- Gives one side of a toy spider's head three glowing eyes; 400,000 a year.
- Datum: the front eye's axis, on a flat seat under the head's shell.
- The shell has holes of 3.26, 3.46 and 2.46 mm at 0, 3 and 7.8 mm along a straight row. The first two run into each other.
- The brow rises toward the back, so the eyes must end 4.2, 6 and 8 mm above the seat.
- The way up to the seat, from inside the head, is 4 mm wide and runs from 1.8 mm ahead of the datum to 9.8 mm behind it, where it opens into the hollow body.
- A side-view LED shines level at the row from the head's middle, from a board whose top is 1.8 mm above the seat. The seat is open toward it, and begins 0.4 mm outward of the row's middle line.
- Children poke at the eyes; none may come out forward.

Light has to enter from the side and leave at the top, so the piece is clear polycarbonate, moulded with its beads in a polished half.

All three eyes stand on one strip 1.1 mm thick and 11.4 mm long. One piece is placed instead of three, and the strip is wider than the holes, so no eye can be pulled out through the shell. The seat backs it on the outer side only: by just 0.07 and 0.17 mm beside the front two eyes, but over 1.5 by 1.8 mm between the second and the third, which carries the pull. Glue holds it against a push inward.

The beads are 3.2, 3.4 and 2.4 mm across, which leaves 0.03 mm a side for glue. Their tops are rounded by 0.45 of the diameter, close to a full dome. The front two overlap at a 3 mm pitch, so I join them by a foot 2.9 mm wide and 3 mm high; a cleft there would need a knife edge in the mould. The stems taper by 0.5° to release. The gate sits on the rear end of the strip, out of sight. The body is hollow behind it, so what stands of the gate once it is cut touches nothing.

The part in CadQuery (millimetres):

```python
"""Eye strip."""

import math
import cadquery as cq

RIB = 1.1
WINDOW_Z = (9.5, 18.2)
BEADS = [(0, 3.2, 22.4), (3, 3.4, 24.2), (7.8, 2.4, 26.2)]  # along the strip, diameter, top


def lean(length, angle):
    return abs(length) * math.tan(math.radians(angle))


def block(xs, ys, root, end, draft):
    """An upright rib or core from the height root to its free end, where it has the sizes xs and ys."""
    (x0, x1), (y0, y1) = sorted(xs), sorted(ys)
    g = lean(end - root, draft)
    return (
        cq.Workplane("XY", origin=((x0 + x1) / 2, (y0 + y1) / 2, root))
        .rect(x1 - x0 + 2 * g, y1 - y0 + 2 * g)
        .workplane(offset=end - root)
        .rect(x1 - x0, y1 - y0)
        .loft(ruled=True)
    )


def about(middle, half):
    return middle - half, middle + half


def beads():
    """The two front beads stand on one foot, the third apart."""
    row = block(about(0, BEADS[0][1] / 2 - 0.15), (BEADS[0][0], BEADS[1][0]), 0, BEADS[0][2] - 1.2 - WINDOW_Z[1], 0.5)
    for along, d, top in BEADS:
        bead = (
            cq.Workplane("XY", origin=(0, along, 0))
            .circle(d / 2)
            .extrude(top - WINDOW_Z[1], taper=0.5)
            .faces(">Z")
            .edges()
            .fillet(0.45 * d)
        )
        row = row.union(bead)
    return row


def eye_flange():
    length = BEADS[-1][0] - 1.2
    width = BEADS[1][1] + 0.4
    slot = (
        cq.Workplane("XY")
        .center(0, (BEADS[-1][0] + 1.2) / 2)
        .slot2D(length + width, width, 90)
        .extrude(-RIB)
    )
    return slot.union(cq.Workplane("XY").circle(BEADS[0][1] / 2 + 0.1).extrude(-RIB))


def make_eyes():
    """Three clear beads on a strip, which lies under their holes."""
    return eye_flange().union(beads())


result = make_eyes()
```
